- Softens the landing of a small air piston at the front end of its bore.
- Sits in a neck on the rod: 9 mm across, 1.5 mm long, between the piston's front face and the 9.91 mm rod.
- Must go on over the rod's free end and stay on by itself.
- Lands on the flat end of a 20 mm bore, around a rod hole whose mouth is 10.6 mm across.
- A 1.5 mm air hole opens in the bore wall beside it at the landing, and air must still reach the piston's face.
- Up to 220 N, 150 landings a minute at about 50 mm/s, in greased air.
- Needed: 30,000 a year.

A plain ring is enough. It has two flat faces and no right way round, so it cannot be fitted wrongly. TPU stretches over the rod and takes repeated blows, and it moulds quickly.

The ring is 9 mm inside and 1.5 mm thick, to fill the neck. Going on, it stretches by 9.91 / 9, or 10 per cent, then closes behind the rod's shoulder.

The outside is a balance. At 15 mm it leaves a 2.5 mm wide ring of space to the bore wall, where the air comes in. The landing area is then π/4 × (15² − 10.6²) = 88 mm², so 220 N presses with 2.5 MPa. How far it gives, and how that changes with wear, needs a test.

CAD program (OpenSCAD, mm):

```openscad
// Bumper.

$fn = 96;

bumper_d = 15;
bumper_t = 1.5;
neck_d = 9;

linear_extrude(bumper_t)
    difference() {
        circle(d = bumper_d);
        circle(d = neck_d);
    }
```
